Output member of a planetary servo joint; 3,000 a year. Heights run from its output face.

- Driven arm: six M3 screws on a 15 mm circle, first at 30°, and a 6 mm centring pin.
- Output bearing: 25 mm bore, z 1.3 to 8.3; its inner ring is 28.8 mm outside and must be stopped at the front.
- Three planet pins, 3 mm, at radius 9 mm (0°, 120°, 240°), from z 3 upward. Each carries 167 N at peak.
- A second cheek stands on the inner face at z 8.3, held by three M2 screws on a 21 mm circle at 60°, 180° and 300°.
- The sun gear, 4.4 mm across, turns on the axis and reaches down to z 8.2.
- Loads: 4.5 N m peak, and 1,100 N sideways at the output face.

Flange, bearing journal and front cheek are one piece, so no joint lies between the pins and the driven arm. I use 7075-T6 for the short threads and pressed pins. It is turned from bar, then drilled, reamed and tapped from both sides.

- The journal is 25.01 mm, a light m5 fit. A 28 mm lip stops the bearing's inner ring and stays clear of its seal.
- The pins sit 5.3 mm deep. Their holes go 0.6 mm further, which takes up the pins' length tolerance, and the drill points still leave 1.3 mm under the output face.
- Starting the M3 circle at 30° puts each thread between pin and screw holes, with about 1.5 mm of metal to the nearest pin.
- A recess 9 mm wide and 1.5 mm deep keeps the sun's tip off the cheek.
- The 6 mm bore is 3 mm deep and stops short of that recess.

The part in FreeCAD (millimetres):

```python
"""Carrier. Output flange, bearing journal and the planet carrier's front cheek in one."""

import math
import FreeCAD as App
import Part
from FreeCAD import Vector

LEAD_IN = 0.3
EDGE = 0.2
PITCH = {1.6: 0.35, 2: 0.4, 2.5: 0.45, 3: 0.5}          # ISO metric coarse
TAP_DRILL = {1.6: 1.25, 2: 1.6, 2.5: 2.05, 3: 2.5}
DRILL_POINT = 140
FLANGE_D, FLANGE_HOLES, FLANGE_PCD, FLANGE_HOLE_ANGLE, FLANGE_THREAD_DEPTH = 25, 6, 15, 30, 5
FLANGE_PILOT_D, FLANGE_PILOT_DEPTH = 6, 3               # H7
PILOT_Z = 0.5
BEARING_W = 7
BEARING_Z = 1.3
JOURNAL_D = 25.01
BEARING_TOP_Z = BEARING_Z + BEARING_W                               # also the carrier's inner face
INNER_LIP_D = 28
SUN_ROOM_D, SUN_ROOM_DEPTH = 9, 1.5
RETAINER_PCD = 21
RETAINER_SCREW_ANGLE = 60
RETAINER_THREAD_DEPTH = 4.2
MODULE = 0.3
SUN_TEETH, PLANET_TEETH, PLANETS = 12, 48, 3
ORBIT_R = MODULE * (SUN_TEETH + PLANET_TEETH) / 2
PLANET_W = 6
SHIM_T = 0.2
END_PLAY = 0.05
CAGE_H = PLANET_W + 2 * (SHIM_T + END_PLAY)             # the carrier ring's three posts set the planets' end play
CARRIER_RING_T = 2.2
CARRIER_RING_TOP_Z = BEARING_TOP_Z + CAGE_H + CARRIER_RING_T
PIN_L = 14
PIN_ROOM = 0.6
PIN_PRESS_D, PIN_DRILL_D, PIN_DRILL_PAST = 2.985, 2.8, 0.6
PIN_Z = CARRIER_RING_TOP_Z - PIN_L
PIN_HOLE_DEPTH = BEARING_TOP_Z - PIN_Z + PIN_ROOM


def polar(radius, degrees):
    return radius * math.cos(math.radians(degrees)), radius * math.sin(math.radians(degrees))


def circle_of(diameter, count, start=0):
    return [polar(diameter / 2, start + 360 * k / count) for k in range(count)]


FLANGE_POINTS = circle_of(FLANGE_PCD, FLANGE_HOLES, FLANGE_HOLE_ANGLE)
PIN_POINTS = circle_of(2 * ORBIT_R, PLANETS)
RETAINER_POINTS = circle_of(RETAINER_PCD, PLANETS, RETAINER_SCREW_ANGLE)


def section(*corners):
    """Half the section of a round piece, from corners (diameter, z) or (diameter, z, chamfer)."""
    points = [Vector(c[0] / 2, 0, c[1]) for c in corners]
    outline = []
    for k, corner in enumerate(corners):
        if len(corner) == 2:
            outline.append(points[k])
        else:
            outline += [points[k] + (points[n % len(points)] - points[k]).normalize() * corner[2] for n in (k - 1, k + 1)]
    return Part.Face(Part.makePolygon(outline + [outline[0]]))


def turned(half):
    return half.revolve(Vector(0, 0, 0), Vector(0, 0, 1), 360)


def point_length(d, angle=DRILL_POINT):
    return d / 2 / math.tan(math.radians(angle / 2))


def drill_depth(size, thread_depth):
    """The full diameter of a tap drill goes 1.6 pitches past the thread."""
    return thread_depth + 1.6 * PITCH[size]


def blind_hole(d, depth, drill_d, drilled):
    """What a tapped or reamed blind hole takes away, downward from z = 0."""
    step = [(d, -depth), (drill_d, -depth)] if d > drill_d else []
    return turned(section((0, 0), (d, 0), *step, (drill_d, -drilled), (0, -drilled - point_length(drill_d))))


def tapped_hole(size, depth):
    return blind_hole(size, depth, TAP_DRILL[size], drill_depth(size, depth))


floor = BEARING_TOP_Z - SUN_ROOM_DEPTH
carrier = turned(section(
    (0, FLANGE_PILOT_DEPTH), (FLANGE_PILOT_D, FLANGE_PILOT_DEPTH), (FLANGE_PILOT_D, 0, LEAD_IN),
    (FLANGE_D, 0, EDGE), (FLANGE_D, PILOT_Z), (INNER_LIP_D, PILOT_Z, EDGE), (INNER_LIP_D, BEARING_Z),
    (JOURNAL_D, BEARING_Z), (JOURNAL_D, BEARING_TOP_Z, LEAD_IN), (SUN_ROOM_D, BEARING_TOP_Z), (SUN_ROOM_D, floor), (0, floor)))

flange_hole = tapped_hole(3, FLANGE_THREAD_DEPTH).rotated(Vector(0, 0, 0), Vector(1, 0, 0), 180)
for x, y in FLANGE_POINTS:
    carrier = carrier.cut(flange_hole.translated(Vector(x, y, 0)))

retainer_hole = tapped_hole(2, RETAINER_THREAD_DEPTH)
for x, y in RETAINER_POINTS:
    carrier = carrier.cut(retainer_hole.translated(Vector(x, y, BEARING_TOP_Z)))

pin_hole = blind_hole(PIN_PRESS_D, PIN_HOLE_DEPTH, PIN_DRILL_D, PIN_HOLE_DEPTH + PIN_DRILL_PAST)
pin_lead_in = Part.makeCone(PIN_PRESS_D / 2, PIN_PRESS_D / 2 + LEAD_IN, LEAD_IN, Vector(0, 0, -LEAD_IN))
for x, y in PIN_POINTS:
    carrier = carrier.cut(pin_hole.translated(Vector(x, y, BEARING_TOP_Z)))
    carrier = carrier.cut(pin_lead_in.translated(Vector(x, y, BEARING_TOP_Z)))

result = carrier.removeSplitter()
Part.show(result)
```
